- Foot of a vacuum pump: carries the parts inside, leads exhaust gas to the foreline and about 250 W of heat into a water pipe. 400 a year.
- Vacuum inside, air outside. Heights are from the underside, mm.
- Cover below: Ø172, spigot Ø123.8, six M5 on Ø152 from 15°.
- Bearing column: spigot Ø103.95, flange Ø130 seated at 67, six M5 on Ø118 from 0°; its magnets (Ø103) hang down to 16.2 and their screws to 10.6, with wiring round them.
- Drag sleeve: spigot Ø177.95, seat at 105, six M6 on Ø198 from 0°; its Ø170 foot ends at 55, where gas leaves.
- Casing: bore Ø226, Ø268 flange at 87, twelve M8 on Ø252 from 15°.
- Foreline: 270°, height 29, Ø36, plate 54 square, M5 on 40 square.
- Purge 180° and connector 90°: height 21, Ø12 and Ø28, plates 40 square, M4 on 31 square.
- Water pipe: Ø8, loop radius 111 at 68; four M4 on Ø248 from 82.5°; saddle, two M5 11 apart, 305°, height 45.
- Thermistor and earth wire: one M5 each, from below into the wiring room's roof at 37, on Ø114 at 165° and 15°.
- Bracket on the rim's edge: four M3, at 230° and 250°, heights 75 and 84.

The base has to locate three parts on one axis, hold vacuum and carry heat, so I make it in one piece of aluminium 6061-T6. It is turned, which keeps the spigots and bores true to each other, then milled, drilled and tapped.

Exhaust gas falls into an annular channel 16 mm wide, between radii 66 and 82, and wider at the top to clear the drag sleeve's foot. Over about 56° at the foreline the channel deepens by 14 mm to meet the port. A wall at least 4 mm thick parts it from the wiring room.

The ports sit on flats 94 mm from the axis. Their seal recesses, like the cover's groove, are 1.9 mm deep for a 2.5 mm cord, a squeeze of 24%. The casing's radial groove leaves 2.7 mm for a 3.5 mm cord, or 23%.

Under the 15 mm thick rim, a corner radius of 4 mm beds the water pipe against the metal, outside the vacuum. The rim also has three M8 holes for slings and three M6 holes for screws that push the casing off.

CAD program (build123d, mm):

```python
"""Base. Here z = 0 is the floor under the pump's feet; the underside, from which the brief counts heights, is at z = 25."""

from math import cos, radians, sin, tan
from build123d import *

METRIC = {3: (0.5, 5.5, 2.5, 3.4), 4: (0.7, 7, 3, 4.5), 5: (0.8, 8.5, 4, 5.5), 6: (1, 10, 5, 6.6), 8: (1.25, 13, 6, 9)}
wide_slip = 0.08
edge = 0.8
rim_r = 134
casing_screws = (126, 12, 15)
casing_bore_r = 113
skirt_z = 80
drag_r = 89
drag_screws = (99, 6, 0)
drag_foot_r = 85
base_z, base_r, rim_z, joint_z, flat_r = 25, 100, 97, 112, 94
lifting_z, lifting_angles = 104.5, (240, 0, 120)  # for three slings
jacking_holes = (126, 3, 97.5)  # M6 screws from below push the casing off its O-ring
bracket_holes = [(a, lifting_z + dz) for a in (230, 250) for dz in (-4.5, 4.5)]
sniff_angle, sniff_w, sniff_depth = 330, 3, 1  # leak-test groove
base_top_z, floor_z, well_r, gallery_r, gallery_z = 130, 92, 52, 62, 62
channel_r, channel_w, channel_z, sump_z, sump_arc = 74, 16, 66, 52, 44  # exhaust passage
trench_r, trench_z = drag_foot_r + 1, skirt_z - 1  # room for the drag stator's foot
casing_seal_z = 120
casing_groove = (2.7, 4.4)
gland_w = 3.5
gland_depth = 1.9
cover_screws = (76, 6, 15)
foreline = (270, 54, 36, 54, 40, 5)
purge, socket = (180, 46, 12, 40, 31, 4), (90, 46, 28, 40, 31, 4)
pipe_d = 8
loop_r = 111
leg_angles = (296, 314)
clip_screws = (124, 4, 82.5)
saddle_z = 64
saddle_h = 12
saddle_web_x = 106
saddle_screw_y = 5.5
saddle_angle = sum(leg_angles) / 2
saddle_place = Pos(0, 0, saddle_z) * Rot(0, 0, saddle_angle)
column_screws = (59, 6, 0)
thermistor_at = (57, 165)
earth_at = (57, 15)


def polar(r, angle, z=0):
    return (r * cos(radians(angle)), r * sin(radians(angle)), z)


def port_plane(port, out=0):
    """The flat of a port on the base, its z pointing outward."""
    return Plane(polar(flat_r + out, port[0], port[1]), x_dir=polar(1, port[0] + 90), z_dir=polar(1, port[0]))


def turned(section):
    with BuildPart() as body:
        with BuildSketch(Plane.XZ):
            with BuildLine():
                Polyline(section, close=True)
            make_face()
        revolve(axis=Axis.Z)
    return body.part


def ring(inner, outer, height, z=0):
    return turned([(inner, z), (outer, z), (outer, z + height), (inner, z + height)])


def tapped(d, depth):
    """The room of a blind tapped hole below z = 0, drilled three pitches past its thread."""
    pitch = METRIC[d][0]
    core, drilled = (d - pitch) / 2, depth + 3 * pitch
    return turned([(0, 0), (d / 2, 0), (d / 2, -depth), (core, -depth), (core, -drilled), (0, -drilled - core * tan(radians(20)))])


base_spigot_r, belt_r, belt_z = casing_bore_r - wide_slip, loop_r - pipe_d / 2, rim_z - pipe_d - 2
base_below = [(base_r - edge, base_z), (base_r, base_z + edge), (base_r, belt_z), (belt_r, belt_z), (belt_r, rim_z),
              (rim_r - edge, rim_z), (rim_r, rim_z + edge)]
base_above = [(rim_r, joint_z - edge), (rim_r - edge, joint_z), (base_spigot_r, joint_z), (base_spigot_r, base_top_z - 2),
              (base_spigot_r - edge, base_top_z)]
base_well = [(drag_r + edge, base_top_z), (drag_r, base_top_z - edge), (drag_r, floor_z), (well_r + edge, floor_z),
             (well_r, floor_z - edge), (well_r, gallery_z)]
base_gallery = [(gallery_r, gallery_z), (gallery_r, base_z + gland_depth), (gallery_r + gland_w, base_z + gland_depth),
                (gallery_r + gland_w, base_z)]
port_depths = {foreline: flat_r - channel_r + 6, purge: flat_r - gallery_r + 4, socket: flat_r - gallery_r + 4}
thread_depth = {3: 6, 4: 8.5, 5: 11.5, 6: 12, 8: 12}
port_thread_depth = 9.5
saddle_seats = [saddle_place * Pos(saddle_web_x, y, saddle_h / 2) * Rot(0, 90, 0) for y in (-saddle_screw_y, saddle_screw_y)]
saddle_holes = [seat * Pos(0, 0, base_r - saddle_web_x) for seat in saddle_seats]

with BuildPart() as base:
    add(turned(base_below + base_above + base_well + base_gallery))
    corner = base.edges().filter_by(GeomType.CIRCLE).filter_by_position(Axis.Z, rim_z - 0.1, rim_z + 0.1).sort_by(SortBy.RADIUS)[0]
    fillet(corner, pipe_d / 2)  # the cooling pipe's bed
    depth, width = casing_groove
    add(ring(casing_bore_r - depth, casing_bore_r, width, casing_seal_z - width / 2), mode=Mode.SUBTRACT)
    add(ring(channel_r - channel_w / 2, channel_r + channel_w / 2, floor_z - channel_z, channel_z), mode=Mode.SUBTRACT)
    add(ring(channel_r, trench_r, floor_z - trench_z, trench_z), mode=Mode.SUBTRACT)
    with BuildSketch(Plane.XZ.rotated((0, 0, foreline[0] - sump_arc / 2))), Locations((channel_r, sump_z)):
        Rectangle(channel_w, channel_z - sump_z, align=(Align.CENTER, Align.MIN))
    revolve(axis=Axis.Z, revolution_arc=sump_arc, mode=Mode.SUBTRACT)
    with Locations([polar(channel_r, foreline[0] + way * sump_arc / 2, channel_z) for way in (-1, 1)]):
        Hole(channel_w / 2, channel_z - sump_z)
    with BuildSketch(Plane.XY.offset(joint_z)), PolarLocations(rim_r, 1, sniff_angle):
        SlotOverall(2 * (rim_r - casing_bore_r - 1), sniff_w)
    extrude(amount=-sniff_depth, mode=Mode.SUBTRACT)
    for port, depth in port_depths.items():
        _, z, hole, plate, square, screw = port
        with BuildSketch(port_plane(port)), Locations((0, plate / 2 + 1)):
            Rectangle(base_r, z + plate / 2, align=(Align.CENTER, Align.MAX))
        extrude(amount=base_r - flat_r + 1, mode=Mode.SUBTRACT)
        with Locations(port_plane(port)):
            CounterBoreHole(hole / 2, hole / 2 + gland_w, gland_depth, depth)
            with GridLocations(square, square, 2, 2):
                add(tapped(screw, port_thread_depth), mode=Mode.SUBTRACT)
    for z, turn, pattern, d in ((base_top_z, 0, drag_screws, 6), (floor_z, 0, column_screws, 5),
                                (base_z, 180, cover_screws, 5), (rim_z, 180, clip_screws, 4)):
        with Locations((0, 0, z)), PolarLocations(*pattern):
            add(tapped(d, thread_depth[d]), rotation=(turn, 0, 0), mode=Mode.SUBTRACT)
    with Locations(polar(*thermistor_at, gallery_z), polar(*earth_at, gallery_z)):
        add(tapped(5, port_thread_depth), rotation=(180, 0, 0), mode=Mode.SUBTRACT)
    with Locations(saddle_holes):
        add(tapped(5, thread_depth[5]), mode=Mode.SUBTRACT)
    for d, pattern in ((8, casing_screws), (6, jacking_holes)):
        with Locations((0, 0, joint_z)), PolarLocations(*pattern):
            Hole(d / 2, joint_z - rim_z)
    for d, places in ((8, [(a, lifting_z) for a in lifting_angles]), (3, bracket_holes)):
        with Locations([Plane(polar(rim_r, a, z), z_dir=polar(1, a)) for a, z in places]):
            add(tapped(d, thread_depth[d]), mode=Mode.SUBTRACT)

result = base.part
```
